Design the support for the free front end of a battery tray in a tracked forest machine. The tray's other end is bolted to a wall.

The support stands on the rear face of a 12.7 mm steel bulkhead. Take heights from the top edge of the hose window in that bulkhead. The tray's underside is at 580 mm. Its 11 mm hole, for an M10 screw from above through 6.35 mm of tray, is centred 12.7 mm behind the bulkhead's rear face. Straight below that hole the bulkhead's top edge is at 82 mm, and it slopes at 39° across the machine. Keep the window clear for hoses.

The support's share of battery and tray is 15 kg, with jolts in all directions. The tray must come off for service. Mud and damp; 15 needed each year.

A 25.4 mm square bar does this with one saw cut at each end and one tapped hole. Its flat side lies against the bulkhead, which puts its axis 12.7 mm behind the face, right under the tray's hole.

It is 570 mm long. The foot starts 10 mm above the hose window, so the bar overlaps the bulkhead by 61 to 82 mm along the sloping edge, and is welded there. The top has an M10 thread 26 mm deep, so that the tray unscrews from above.

Sideways jolts govern. For each g, 15 kg push with 147 N at 509 mm above the bulkhead's edge, or 75 N m. On a section modulus of 2730 mm³ that is 27 MPa, so S355 leaves room for hard knocks. The post is painted with the hull.

CAD program (CadQuery, mm):

```python
"""Tray post.

Its foot is z = 0, 10 mm above the hose window's top edge. TRAY_Z and TRAY_POST_FOOT are heights above the ground, where that edge is at 400.
"""

import cadquery as cq

INCH = 25.4
TAP_DEPTH = 26  # M10 in the post's top
TRAY_Z = 980
TRAY_POST_FOOT = 410

length = TRAY_Z - TRAY_POST_FOOT

result = (
    cq.Workplane("XY")
    .box(INCH, INCH, length, centered=(True, True, False))
    .faces(">Z")
    .workplane(origin=(0, 0, length))
    .hole(10, TAP_DEPTH)
)
```
